This is a small welding carriage's body. Measure x along it and y across from its middle, z from the plate it runs on.

- Two axles at x ±77.7, z 31.5, in 12 x 28 x 8 bearings whose inner faces are at y ±70. Wheels are 63 across, from y 82 to 100.
- End plates at x ±117: M5 screws at y ±73.5, z 24 and 56; 4 mm dowels at z 40.
- Deck on z 69: M4 screws at x 0 and ±110, y ±85.
- Floor under z 12: M3 at x ±40 and ±97, y ±73.5.
- Travel drive under a face at z 62, x -48: M4 at y -19 and 8, 5 mm dowels at y -8 and 19.
- Magnet straps, 22 wide, leave below z 16 and bolt with M6 at x 0, y ±89, z 45.

Loads: 80 N a wheel, 90 N a strap, 350 N from the travel drive's gear teeth, 200 N an end when lifted. Grit is constant. We need 200 a year; our boring head reaches 100 mm.

The body must hold two axles parallel, yet stay open for a drive and a magnet. Cut from a block of 234 x 178 x 57 mm it would start at 6.4 kg, mostly chips. At 200 a year a sand casting in A356 pays, milled only where something seats, in the wheel arches and strap notches and on the outer sides.

Two deep side walls carry the bearings. Bridges 5.5 mm thick join them at the top, with windows between. The hollow is open below and at both ends, and its 1.5 degree draft lets the core side leave downward. Inside corners are rounded for the metal's flow.

Arches of 34.5 mm radius leave 3 mm round the wheels. They and the outer sides are drawn without draft, so they are cast with draft and stock, then milled: left as cast, 1.5 degrees over the arch's 54 mm height would take 1.4 of the 1.5 mm beside the wheel. Each bearing seat has an inner shoulder and an outer clip groove, so it is bored entirely from its own side, within the boring head's reach.

The drive's pad stands 1.5 mm below the bridge, so only the pad needs milling there. Notches at the foot of each wall let the magnet straps out. They are milled, as 0.3 mm on each side of a strap is closer than a sand casting holds.

The part in CadQuery (millimetres):

```python
"""Chassis."""

import math

import cadquery as cq

PITCH = {3: 0.5, 4: 0.7, 5: 0.8, 6: 1.0, 8: 1.25}
TAP_DRILL = {3: 2.5, 4: 3.3, 5: 4.2, 6: 5.0, 8: 6.8}
CLEARANCE = {3: 3.4, 4: 4.5, 5: 5.5, 6: 6.6}
RUN_OUT = 3  # pitches drilled beyond a blind thread
LEAD_IN = 0.5
DOWEL_TIGHT = 3.98
DOWEL_DEPTH = 7
PULL_DOWEL_TIGHT = 4.98
HALF_LENGTH, END_T = 125, 8
INNER = HALF_LENGTH - END_T
HALF_WIDTH, CHASSIS_BOTTOM, CHASSIS_TOP = 89, 12, 69
SEAM = 0.3
CHAIN_PITCH, CHAIN_LINKS, SPROCKET_TEETH = 6.35, 62, 13  # an ANSI 25 chain joins the axles and sets their distance
CHAIN_SLACK = 0.2  # the axles stand this much closer than a taut chain would set them
AXLE_X = ((CHAIN_LINKS - SPROCKET_TEETH) * CHAIN_PITCH / 2 - CHAIN_SLACK) / 2
WHEEL_D = 63
AXLE_Z = WHEEL_D / 2
ARCH_R, ARCH_FLOOR = 34.5, 80.5
BEARING_D, BEARING_W, BEARING_Y, BEARING_SHOULDER = 28, 8, 70, 24  # 6001-2RS in H7 seats
CLIP_GROOVE, CLIP_WIDTH = 29.4, 1.3  # DIN 472
BULKHEAD_X = -48
BULKHEAD_TOP = 62
BULKHEAD_SCREWS = [(BULKHEAD_X, y) for y in (-19, 8)]  # screws and dowels are drawn from below, so that the drive comes out under the deck
BULKHEAD_DOWELS = [(BULKHEAD_X, y) for y in (-8, 19)]
DRAFT, CAST_FILLET = 1.5, 3
WALL_Y, BAY_Y, BAY_X, BRIDGE_UNDER = 67, 77, 36, 63.5
WINDOWS = [(0, 70, 136), (-82.5, 45, 116), (82.5, 45, 116)]  # x, length, width
PAD_W, PAD_SPAN = 14, (-56, 46)
RIGHT_FIXTURE, LEFT_FIXTURE = [(46, y) for y in (-45, 45)], [(BULKHEAD_X, y) for y in (-34, 54)]  # hold the casting on the mill
DECK_SCREWS = [(x, y) for y in (-85, 85) for x in (-110, 0, 110)]
FLOOR_SCREWS = [(x, y) for x in (40, 97) for y in (-73.5, 73.5)]
END_SCREWS = [(y, z) for y in (-73.5, 73.5) for z in (24, 56)]
END_DOWELS = [(y, 40) for y in (-73.5, 73.5)]
END_TAP = 10
FLOOR_TAP = 7
DECK_TAP = 9
HANGER_TAP = 16
MAGNET_GAP = 4
SHOE_T = 5
HANGER_W = 22
HANGER_T = 3
HANGER_R = 4
HANGER_BOLT_Z = 45
SHOE_TOP = MAGNET_GAP + SHOE_T
NOTCH_TOP = SHOE_TOP + HANGER_T + HANGER_R + 1
SIDES = (-1, 1)


def drilled(plane, offset, places, d, depth):
    """Bores at places on the named plane; offset and depth run along its normal."""
    return cq.Workplane(plane).workplane(offset=offset).pushPoints(places).circle(d / 2).extrude(depth)


def tapped(plane, offset, places, size, depth):
    """A blind thread with its drilled run-out."""
    run_out = math.copysign(RUN_OUT * PITCH[size], depth)
    return drilled(plane, offset, places, size, depth).union(
        drilled(plane, offset, places, TAP_DRILL[size], depth + run_out)
    )


def cuboid(xs, ys, zs):
    return (
        cq.Workplane("XY")
        .box(abs(xs[1] - xs[0]), abs(ys[1] - ys[0]), abs(zs[1] - zs[0]))
        .translate((sum(xs) / 2, sum(ys) / 2, sum(zs) / 2))
    )


def rounded(length, width, radius):
    return cq.Sketch().rect(length, width).vertices().fillet(radius)


def chassis_hollow():
    """The room under the bridges, as cast."""
    reach = INNER + 20
    side = [(reach, WALL_Y), (BAY_X, WALL_Y), (BAY_X - 10, BAY_Y), (10 - BAY_X, BAY_Y), (-BAY_X, WALL_Y), (-reach, WALL_Y)]
    hollow = (
        cq.Workplane("XY", origin=(0, 0, CHASSIS_BOTTOM - 4))
        .polyline(side + [(-x, -y) for x, y in side])
        .close()
        .extrude(BRIDGE_UNDER - CHASSIS_BOTTOM + 4, taper=DRAFT)
    )
    hollow = (
        hollow.edges()
        .filter(lambda e: abs(e.Center().x) < INNER and abs(e.tangentAt(0.5).z) > 0.9)
        .fillet(2 * CAST_FILLET)
    )
    hollow = hollow.edges(">Z").filter(lambda e: abs(e.Center().x) < INNER).fillet(CAST_FILLET)
    for x, length, width in WINDOWS:
        hollow = hollow.union(
            cq.Workplane("XY", origin=(x, 0, BRIDGE_UNDER - 1))
            .placeSketch(rounded(length, width, 12))
            .extrude(CHASSIS_TOP - BRIDGE_UNDER + 6, taper=DRAFT)
        )
    return hollow


def chassis_pad():
    """The travel drive's seat under the left bridge."""
    return (
        cq.Workplane("XY", origin=(BULKHEAD_X, sum(PAD_SPAN) / 2, BRIDGE_UNDER + 1))
        .placeSketch(rounded(PAD_W, PAD_SPAN[1] - PAD_SPAN[0], 4))
        .extrude(BULKHEAD_TOP - BRIDGE_UNDER - 1, taper=DRAFT)
    )


chassis = (
    cuboid((-INNER, INNER), (-HALF_WIDTH, HALF_WIDTH), (CHASSIS_BOTTOM, CHASSIS_TOP))
    .cut(chassis_hollow())
    .union(chassis_pad())
)
axles = [(-AXLE_X, AXLE_Z), (AXLE_X, AXLE_Z)]
for s in SIDES:
    # wheel arches
    chassis = chassis.cut(drilled("XZ", -s * HALF_WIDTH, axles, 2 * ARCH_R, s * (HALF_WIDTH - ARCH_FLOOR)))
    for x, z in axles:
        chassis = chassis.cut(cuboid((x - ARCH_R, x + ARCH_R), (s * ARCH_FLOOR, s * HALF_WIDTH), (CHASSIS_BOTTOM, z)))

    # bearing seats with a lead-in chamfer, shoulders and clip grooves
    chassis = chassis.cut(drilled("XZ", -s * ARCH_FLOOR, axles, BEARING_D, s * (ARCH_FLOOR - BEARING_Y)))
    for x, z in axles:
        lead_in = cq.Solid.makeCone(
            BEARING_D / 2 + LEAD_IN, BEARING_D / 2, LEAD_IN, cq.Vector(x, s * ARCH_FLOOR, z), cq.Vector(0, -s, 0)
        )
        chassis = chassis.cut(cq.Workplane(obj=lead_in))
    chassis = chassis.cut(drilled("XZ", -s * ARCH_FLOOR, axles, BEARING_SHOULDER, s * 20))
    chassis = chassis.cut(
        drilled("XZ", -s * (BEARING_Y + BEARING_W + CLIP_WIDTH), axles, CLIP_GROOVE, s * CLIP_WIDTH)
    )

    # hanger notch and bolt
    chassis = chassis.cut(
        cuboid((-HANGER_W / 2 - SEAM, HANGER_W / 2 + SEAM), (s * WALL_Y, s * HALF_WIDTH), (CHASSIS_BOTTOM, NOTCH_TOP))
    )
    chassis = chassis.cut(drilled("XZ", -s * HALF_WIDTH, [(0, HANGER_BOLT_Z)], 6, s * HANGER_TAP))

    # end plates and floor
    chassis = chassis.cut(tapped("YZ", s * INNER, END_SCREWS, 5, -s * END_TAP))
    chassis = chassis.cut(drilled("YZ", s * INNER, END_DOWELS, DOWEL_TIGHT, -s * DOWEL_DEPTH))
    chassis = chassis.cut(tapped("XY", CHASSIS_BOTTOM, [(s * x, y) for x, y in FLOOR_SCREWS], 3, FLOOR_TAP))

chassis = (
    chassis.cut(tapped("XY", CHASSIS_TOP, DECK_SCREWS, 4, -DECK_TAP))
    .cut(drilled("XY", CHASSIS_TOP, BULKHEAD_SCREWS, 4, -10))
    .cut(drilled("XY", CHASSIS_TOP, BULKHEAD_DOWELS, PULL_DOWEL_TIGHT, -10))
    .cut(drilled("XY", CHASSIS_TOP, RIGHT_FIXTURE + LEFT_FIXTURE, CLEARANCE[6], -10))
)

result = chassis
```
